Background: two toothed belts drive the brushes of a panel washer, and each needs a wheel that presses on its smooth back to tension it and keep it on its pulleys.

Requirements, with distances from the belt's middle plane:

- The belt is 25 wide and bends through about 38° on the wheel, with 150 N in each run.
- Belt speed is 80 m/min.
- The wheel turns on two 608 bearings (8 x 22 x 7, with C3 clearance), side by side and centred on the plane, on a fixed pin.
- The pin widens to Ø11.5 on the bulkhead's side of the bearings, and to Ø18 from 16.5 outward.
- The case cover is 15.5 away on the other side.
- Dry case, up to 70 °C.
- Two per machine, 300 a year.

The load is light: 2 × 150 × sin 19° = 98 N. Aluminium 6061 is enough, and the wheel is turned with tread and bearing seat in one chucking, so that they run true to each other.

The tread is 32 across, which leaves 4.5 mm of metal over the circlip groove. Flanges of Ø38 stand 26 apart at the tread and give the belt half a millimetre at each side. They open outward by 0.6, so the belt's edge doesn't chafe on a corner.

The outer rings turn with the wheel and must still grip when it is warm, so the seat is bored to 21.98, 0.02 under the bearing. It ends at a lip of 18 bore, which clears the pin's shoulder. A circlip holds the bearings from the cover's side. At 29 wide overall, the wheel stays 1 mm from the cover and 2 mm from the pin's foot.

The model, in build123d:

```python
"""Idler. Runs on the belt's back, and guides it between its flanges. Its end toward the cover is on z = 0, the belt's middle plane at z = 14.5."""

import math
from build123d import *

BEARINGS = {6001: (12, 28, 8, 17.1), 6002: (15, 32, 9, 20.4), 608: (8, 22, 7, 12.5), 6800: (10, 19, 5, 12.9), 6801: (12, 21, 5, 14.9)}  # bore, outside, width, inner ring
OUTER_GRIP = 0.02  # N7 for an outer ring that turns in aluminium, which widens more than the ring when warm
CLIPS = {6: (5.7, 0.7, 8.3), 8: (7.6, 0.8, 11), 12: (11.5, 1, 15.4), 15: (14.3, 1, 18.7), 22: (23, 1, 18.5), 28: (29.4, 1.2, 24.4), 32: (33.7, 1.2, 27.3)}  # DIN 471 and 472: groove, thickness, free edge
CLIP_PLAY = 0.1
IDLER_D = 32
IDLER_FLANGE_D = 38
IDLER_W = 29
IDLER_FLANGE_T = 1.5
IDLER_LIP_BORE = 18
IDLER_FLARE = 0.6  # the flanges open outward, so that the belt's edge doesn't chafe


def turned(profile):
    """Revolves a profile of (radius, z) about z."""
    with BuildPart() as body:
        with BuildSketch(Plane.XZ):
            Polygon(*profile, align=None)
        revolve(axis=Axis.Z)
    return body.part


def clip_groove(size, z):
    """The groove of a circlip, from z up."""
    groove, width = CLIPS[size][0] / 2, CLIPS[size][1] + CLIP_PLAY
    edge = size / 2 + math.copysign(1, size / 2 - groove)
    return turned([(groove, z), (edge, z), (edge, z + width), (groove, z + width)])


IDLER_SEAT = IDLER_W / 2 + BEARINGS[608][2]
IDLER_CLIP = IDLER_SEAT - 2 * BEARINGS[608][2] - CLIPS[22][1] - CLIP_PLAY


def idler_bore():
    r = (BEARINGS[608][1] - OUTER_GRIP) / 2
    return [(r + 0.5, 0), (r, 0.5), (r, IDLER_SEAT), (IDLER_LIP_BORE / 2, IDLER_SEAT), (IDLER_LIP_BORE / 2, IDLER_W)]


rim, tread, edge = IDLER_FLANGE_D / 2, IDLER_D / 2, IDLER_FLANGE_T - IDLER_FLARE
with BuildPart() as idler:
    add(turned([*idler_bore(), (rim, IDLER_W), (rim, IDLER_W - edge), (tread, IDLER_W - IDLER_FLANGE_T), (tread, IDLER_FLANGE_T), (rim, edge), (rim, 0)]))
    add(clip_groove(22, IDLER_CLIP), mode=Mode.SUBTRACT)

result = idler.part
```
